- Left half of the hollow fin on a submersible's back. The right half meets it on the centreplane.
- Datum: the centre of an upright post inside, and the fin's lower edge.
- Post: 120 mm wide athwart, with M8 threads in its side at 80 and 270 mm up.
- A 40 mm shaft turns through the side at 525 mm up. Its lever, inside, reaches 572 mm up.
- A stay 50 mm wide enters from ahead, its top 100 mm up at the fin's nose.
- A sonar transducer's lead passes 710 mm ahead and 510 up.
- The deck slot is 136 mm wide and starts 1888 mm ahead.
- Free-flooding, 5 knots, sun and salt. Two a year.

The fin floods, so it only has to shape the flow and take knocks. I form it from ASA sheet, which stands sunlight, over a single buck.

The shell is 66 mm deep with a 6 mm wall. Its inner face then lies at 60 mm, flat against the post, and its outside clears the slot by 2 mm. It is 2195 mm long and 595 mm high, which leaves room above the lever.

Forming sets the rest: sides drafted at 12° to release from the buck, and 30 mm edge and 60 mm corner radii so that the sheet doesn't thin sharply.

After trimming, the router cuts a notch 140 mm high at the nose for the stay. The shaft gets a 44 mm hole, 2 mm clear all round. Three 9 mm holes take the two post screws and the transducer's lead.

To flood to the top, the fin needs a vent. The shaft's hole ends 547 mm up, but the inside reaches 589 mm, so without one the two halves trap about 5 litres of air. I drill a 12 mm hole down through the top edge, 240 mm behind the post's centre and 20 mm off the centreplane, clear of the joint. It opens 586 mm up inside, which leaves less than 0.1 litres when the submersible is level.

The part in build123d (millimetres):

```python
"""Port fin, seen from the side: x runs aft, y up, and z outward from the centreplane.

The post's centre is at x = 6550 and the fin's lower edge at y = 950. Only WING_AT gives its height from a level AXIS_Z below y = 0.
"""

from functools import cache
from math import cos, radians, tan
from build123d import *

AXIS_Z = 1700
DECK_Z = 950
BOND = 0.18  # glue line between panels
CUT_R = 10  # inside corners of routed openings
FOIL_WALL, FIN_HALF, FIN_DRAFT, FIN_EDGE_R, FIN_CORNER_R = 6, 66, 12, 30, 60
FIN_TE = 6860
FIN_TOP = 1545
FIN_OUTLINE = [(4665, 750), (FIN_TE, 750), (FIN_TE, FIN_TOP), (5700, FIN_TOP), (4790, 1410), (4665, 1290)]
FIN_NOTCH = (4760, 1090)  # the backstay enters here, under the deck
FIN_VENT = (6790, 20, 12)  # lets air out through the top edge: x, distance off the centreplane, diameter
TRANSDUCER_AT = (5840, 1460)
FIN_SCREW_Z = (1030, 1220)
WING_AT = (6550, 3175)
WING_SHAFT_D = 40
POST_X = 6550
CLEAR = {3: 3.4, 5: 5.5, 6: 6.6, 8: 9, 10: 11, 12: 13.5, 16: 17.5, 20: 22}
Y, Z = Vector(0, 1, 0), Vector(0, 0, 1)
UP = (Align.CENTER, Align.CENTER, Align.MIN)


def cosd(a):
    return cos(radians(a))


def tand(a):
    return tan(radians(a))


def bore(at, along, d, depth):
    with Locations(Plane(at, z_dir=along)):
        Cylinder(d / 2, depth, align=UP, mode=Mode.SUBTRACT)


def through(points, d, t):
    for u, v in points:
        bore((u, v, 0), Z, d, t)


def keep(x0, x1, y0, y1, z0, z1):
    with Locations((x0, y0, z0)):
        Box(x1 - x0, y1 - y0, z1 - z0, align=Align.MIN, mode=Mode.INTERSECT)


def trim(*box):
    """A formed panel ends half a glue line short of its neighbours."""
    keep(*(v + BOND / 2 * (-1) ** k for k, v in enumerate(box)))


def counterclockwise(points):
    return points if sum(a[0] * b[1] - a[1] * b[0] for a, b in zip(points, points[1:] + points[:1])) > 0 else points[::-1]


def outline(points, r=0):
    with BuildSketch() as shape:
        Polygon(*counterclockwise(list(points)), align=None)
        if r:
            fillet(shape.vertices(), r)
    return shape.sketch


def foil_body(points, height, draft, edge_r, corner_r, inset=0, below=0):
    """One side of a fin or wing, standing on z = 0: drafted edges, rounded into a flat face."""
    with BuildPart() as part:
        with BuildSketch(Plane.XY.offset(-below)):
            add(outline(points, corner_r))
            if inset or below:
                offset(amount=below * tand(draft) - inset / cosd(draft))
        extrude(amount=height + below - inset, taper=draft)
        fillet(part.faces().sort_by(Axis.Z)[-1].edges(), edge_r - inset)
    return part.part


FIN_SHAPE = (FIN_HALF, FIN_DRAFT, FIN_EDGE_R, FIN_CORNER_R)


def foil_skin(points, shape, x0, y0, y1, *holes):
    with BuildPart() as part:
        add(foil_body(points, *shape))
        add(foil_body(points, *shape, inset=FOIL_WALL, below=2), mode=Mode.SUBTRACT)
        trim(x0, 9000, y0, y1, 0, 100)
        for d, centres in holes:
            through(centres, d, shape[0])
    return part.part


def fin_notch():
    x, z = FIN_NOTCH
    return outline([(x - 200, z - 200), (x, z - 200), (x, z), (x - 200, z)], CUT_R)


@cache
def make_port_fin():
    with BuildPart() as part:
        add(foil_skin(FIN_OUTLINE, FIN_SHAPE, 0, DECK_Z, 2000, (CLEAR[8], [(POST_X, z) for z in FIN_SCREW_Z] + [TRANSDUCER_AT]), (WING_SHAFT_D + 4, [(WING_AT[0], WING_AT[1] - AXIS_Z)])))
        extrude(fin_notch(), FIN_HALF, mode=Mode.SUBTRACT)
        x, z, d = FIN_VENT
        bore((x, FIN_TOP, z), -Y, d, 3 * FOIL_WALL)
    return part.part


result = make_port_fin()
```
